- Closes the back of a small turning camera pod and guides the camera's flex round the pivot. Datum: middle of the pivot axis; y toward the camera, z the way it looks.
- Pod: a rebate 1 mm deep, its floor at z = -1.1. It is a circle of radius 5.95 centred at y = 13.4, with an 8 mm wide leg running down to y = 3.2.
- Round the axis the pod leaves a way 7 mm wide under a hood of radius 2.0.
- The flex is 0.07 mm thick, winds through half a turn and should bend no tighter there than 25 times its thickness. It must not touch the screw.
- A fixed 2 mm steel screw runs along the axis, and the pod turns on it.
- When the pod is turned over, its back lands on a small pad near y = 13.4.
- Some 5,000 turns in its life; 3,000 covers a year.

The flex needs a bend of at least 25 x 0.07 = 1.75 mm, and the hood allows less than 2.0 mm. A drum of 1.85 mm radius fits between them: the flex's middle bends at 27 thicknesses, with 0.15 mm of room. The drum is part of the cover, so it turns with the pod and stands between flex and screw.

Its 2.2 mm bore leaves a wall of only 0.75 mm, which asks for a tough plastic that can rub on steel, hence PA6. The price is a poor glue bond to other plastics, so the joint needs a primer and a test.

The plate is 1 mm thick, flush with the pod's back, with 0.05 mm of play all round. Its far edge has a flat 0.6 mm short of the rebate's wall. The moulding gate sits there, and a stub of up to 0.5 mm does not keep the cover from seating. One slide draws the bore.

CAD program (build123d, mm):

```python
"""Pod cover."""

from build123d import *

LEAD_IN = 0.3
KNUCKLE_CORE_R = 2.1
PIVOT_BORE = 2.2
POD_R = 6.9
POD_Y = 13.4
POD_BACK = -KNUCKLE_CORE_R
POD_RIM = 0.95
POD_COVER_T = 1
POD_COVER_PLAY = 0.05
GATE_ROOM = 0.6
GATE_FLAT_Y = POD_Y + POD_R - POD_RIM - GATE_ROOM
TONGUE_END = 3.2  # where the leg of the pod's rebate ends above the axis
CHANNEL_W = 7
GUIDE_R = 1.85
DOWN = (Align.CENTER, Align.CENTER, Align.MAX)


def across(x):
    """A sketch plane square to the pivot axis: its x is the piece's y, its y the piece's z."""
    return Plane.YZ.offset(x)


def lead_in(d):
    """The chamfered mouth of a hole that runs down from each present location."""
    return Cone(d / 2, d / 2 + LEAD_IN, LEAD_IN, align=DOWN, mode=Mode.SUBTRACT)


def pod_cover_outline(play):
    with BuildSketch(mode=Mode.PRIVATE) as outline:
        with Locations((0, POD_Y)):
            Circle(POD_R - POD_RIM + play)
            Rectangle(CHANNEL_W + 2 * (0.5 + play), POD_Y - TONGUE_END + play, align=(Align.CENTER, Align.MAX))
    return outline.sketch


with BuildPart() as cover:
    with BuildSketch(Plane.XY.offset(POD_BACK)):
        add(pod_cover_outline(-POD_COVER_PLAY))
        split(bisect_by=Plane.XZ.offset(-GATE_FLAT_Y))
    extrude(amount=POD_COVER_T)

    # The drum that the tail winds on: it also keeps the tail from the pivot screw
    with BuildSketch(across(0)):
        Circle(GUIDE_R)
        tongue, ledge = TONGUE_END + POD_COVER_PLAY, POD_BACK + POD_COVER_T
        Polygon((0, 0), (0, -GUIDE_R), (tongue, POD_BACK), (tongue, ledge), (GUIDE_R, ledge), (GUIDE_R, 0), align=None)
        Circle(PIVOT_BORE / 2, mode=Mode.SUBTRACT)
    extrude(amount=CHANNEL_W / 2 - POD_COVER_PLAY, both=True)
    with Locations(Location((POD_COVER_PLAY - CHANNEL_W / 2, 0, 0), (0, -90, 0))):
        lead_in(PIVOT_BORE)

result = cover.part
```
